- Fingers slide this part sideways to unlock a robot's folding push handle, against an 11 N spring.
- It stands square on the lock bolt. Distances count from the bolt's axis: the bolt has a flat at 4.5 mm with an M4 thread about 9 mm deep.
- It passes a slot 7.4 mm wide and 11.6 mm long in the sleeve round the bolt. Meeting the slot's ends, it must limit the travel to 4.6 mm.
- The handle's outer face is at 15 mm, with a slot of 9.4 × 13.6 mm.
- With the handle up, steel ears on both sides reach to 20 mm, measured along this part's axis; fingers need the grip beyond them.
- With the handle folded, the part sinks into an opening that leaves 10.5 mm all round its axis.
- 300 a year, indoors, handled daily.

The part is round throughout, so it is turned from free-cutting bar and zinc plated.

Its 7 mm stalk does two jobs: it slides in the 7.4 mm slot, and its diameter sets the travel, 11.6 − 7 = 4.6 mm. The stalk is 20 mm long, so the 2 mm cone that leads into the head begins 24.5 mm from the bolt's axis, beyond the ears' 20. At 16 mm across and 12 mm long the head suits two fingers, and it keeps 2.5 mm of air in the opening when folded.

A 4.2 mm bore takes one M4 × 30 screw down the middle. The 7.5 mm counterbore seats its head 23 mm from the foot, so 7 mm of thread reach into the bolt and the screw's head lies well below the fingers. A chamfer of 1.5 mm breaks the top edge.

The part in FreeCAD (millimetres):

```python
"""Lock knob. It is slid toward the handle's middle to fold the handle.

z = 0 is its foot, on the bolt's flat, 4.5 mm from the bolt's axis; z runs out toward the head.
"""

import FreeCAD as App
import Part
from FreeCAD import Vector

KNOB_L = 34
KNOB_STALK = 7
KNOB_HEAD = (16, 12)
KNOB_GRIP = 23
KNOB_BORES = (4.2, 7.5)


def half_section(*corners):
    """The section of a round piece, from corners (diameter, z) or (diameter, z, chamfer)."""
    points, spots = [], [Vector(c[0] / 2, 0, c[1]) for c in corners]
    for k, (corner, spot) in enumerate(zip(corners, spots)):
        neighbours = (spots[k - 1], spots[(k + 1) % len(spots)])
        points += [spot + (other - spot).normalize() * corner[2] for other in neighbours] if corner[2:] else [spot]
    return Part.Face(Part.makePolygon(points + [points[0]]))


(head, height), (bore, recess) = KNOB_HEAD, KNOB_BORES
section = half_section((bore, 0), (KNOB_STALK, 0, 0.3), (KNOB_STALK, KNOB_L - height - 2), (head, KNOB_L - height), (head, KNOB_L, 1.5),
                       (recess, KNOB_L), (recess, KNOB_GRIP), (bore, KNOB_GRIP))
knob = section.revolve(Vector(0, 0, 0), Vector(0, 0, 1), 360)

result = knob
Part.show(result)
```
